We need the inner cover of a hub motor. It turns with the wheel, closes the motor and drives the brake's disc.

Datum: the joint with the drum; plus is toward the robot's middle.
- Drum: 128 mm outside, 112 mm bore, six M3 threads on a 120 mm circle.
- Bearing 17 x 35 x 10, from -2 to +8 mm; its outer ring turns.
- Shaft seal 17 x 28 x 5, on the plus side of the bearing.
- Encoder ring 44 x 56 x 1.8, from -2 to -3.8 mm.
- Brake disc 3.2 mm thick, at 10.4 to 13.6 mm. Its hole is 48.2 mm round with two flats 44.1 mm apart. It must slide freely and passes 4 N m.
- Brake housing: fixed, 80 mm outside, its face at 8 mm, with a 52 mm pocket down to 16 mm.

The bearing takes about 135 N. Expect wet floors. 400 a year.

Four things must run true to the axle: drum spigot, bearing, seal and encoder ring. Turning gives that, with spigot, bearing seat and seal seat cut in one chucking from a 6061-T6 billet.

The flange is 5 mm thick at the rim, which leaves 3 mm to the fixed brake housing. It is 127 mm across, so it stays inside the drum's outline. A 111.95 mm spigot, 2 mm deep, centres it in the drum.

From the flange a 48 mm nose runs into the brake's pocket and ends at 15 mm. It holds the seal in a 28 mm bore. The step up to the 34.98 mm bearing seat stops the bearing at +8 mm.

Two flats, 44 mm apart, are milled on the nose. They turn the disc yet let it slide. Each is about 19 mm wide, so 4 N m makes roughly 210 N at each flat, a light load.

On the motor side, a 43.95 mm pilot as high as the encoder ring centres it for bonding.

CAD program (build123d, mm):

```python
"""Hub cover. z counts from the robot's middle outward: the joint with the drum is at z = 148, and the brief's plus is -z."""

from math import cos, radians, sin
from build123d import *

SIDES = (-1, 1)
CLEAR = {3: 3.4, 4: 4.5, 5: 5.5, 6: 6.6, 8: 9}  # clearance holes, ISO 273 medium
TRACK = 330
TYRE_W = 44
HUB = (TRACK / 2 - TYRE_W / 2, TRACK / 2 + TYRE_W / 2)
DRUM_D = 128
DRUM_BORE = 112
DRUM_MOUTH = 148
HUB_PCD = 120
BEARING, BEARING_AT = (17, 35, 10), (140, 174)  # 6003-2RS
BEARING_SEAT = BEARING[1] - 0.02  # N7, as the outer rings turn
SEAL, COVER_NOSE, COVER_EDGE = (17, 28, 5), (48, 133), 0.5
ENCODER_RING = (44, 56, 1.8)
NOSE_FLATS = 44
NOSE_FLATS_END = 139


def level(z):
    return Plane.XY.offset(z)


def ring(r, count, start=0, at=(0, 0)):
    return [(at[0] + r * cos(radians(start + 360 * k / count)), at[1] + r * sin(radians(start + 360 * k / count))) for k in range(count)]


def block(xs, ys, zs, mode=Mode.ADD):
    with Locations((sum(xs) / 2, sum(ys) / 2, sum(zs) / 2)):
        Box(*(abs(b - a) for a, b in (xs, ys, zs)), mode=mode)


def bosses(plane, points, d, height, mode=Mode.ADD):
    with BuildSketch(plane) as s:
        with Locations(*points):
            Circle(d / 2)
    extrude(s.sketch, height, dir=plane.z_dir, mode=mode)


def holes(plane, points, d, depth):
    bosses(plane, points, d, depth, Mode.SUBTRACT)


def outline(plane, corners):
    """A polygon; a corner (u, v, r) is rounded."""
    with BuildSketch(plane) as s:
        Polygon(*[c[:2] for c in corners], align=None)
        for u, v, r in (c for c in corners if len(c) == 3):
            fillet(s.vertices().sort_by_distance((u, v, 0))[0], r)
    return s.sketch


def turned(corners, mode=Mode.ADD):
    """A half section (radius, z) revolved about z."""
    revolve(outline(Plane.XZ, corners), Axis.Z, mode=mode)


HUB_HOLES = ring(HUB_PCD / 2, 6)


def hub_cover_outline():
    nose, spigot, face = COVER_NOSE[0] / 2, (DRUM_BORE - 0.05) / 2, BEARING_AT[0] + BEARING[2]
    pilot, lip, rim = (ENCODER_RING[0] - 0.05) / 2, face + ENCODER_RING[2], DRUM_D / 2 - 0.5
    return [(nose - 1, COVER_NOSE[1]), (nose, COVER_NOSE[1] + 1), (nose, HUB[0] - 3), (nose + 3, HUB[0]), (rim - COVER_EDGE, HUB[0]), (rim, HUB[0] + COVER_EDGE), (rim, DRUM_MOUTH),
            (spigot, DRUM_MOUTH), (spigot, face - 0.5), (spigot - 0.5, face), (pilot, face), (pilot, lip - 0.3), (pilot - 0.3, lip)]


def hub_cover_bore():
    seat, face = BEARING_SEAT / 2, BEARING_AT[0] + BEARING[2] + ENCODER_RING[2]
    return [(seat + 0.5, face), (seat, face - 0.5), (seat, BEARING_AT[0]), (SEAL[1] / 2, BEARING_AT[0]), (SEAL[1] / 2, COVER_NOSE[1] + 0.5), (SEAL[1] / 2 + 0.5, COVER_NOSE[1])]


with BuildPart() as p:
    turned(hub_cover_outline() + hub_cover_bore())
    holes(level(HUB[0]), HUB_HOLES, CLEAR[3], DRUM_MOUTH - HUB[0])
    for s in SIDES:
        block((s * NOSE_FLATS / 2, s * COVER_NOSE[0]), (-COVER_NOSE[0], COVER_NOSE[0]), (COVER_NOSE[1], NOSE_FLATS_END), Mode.SUBTRACT)

result = p.part
```
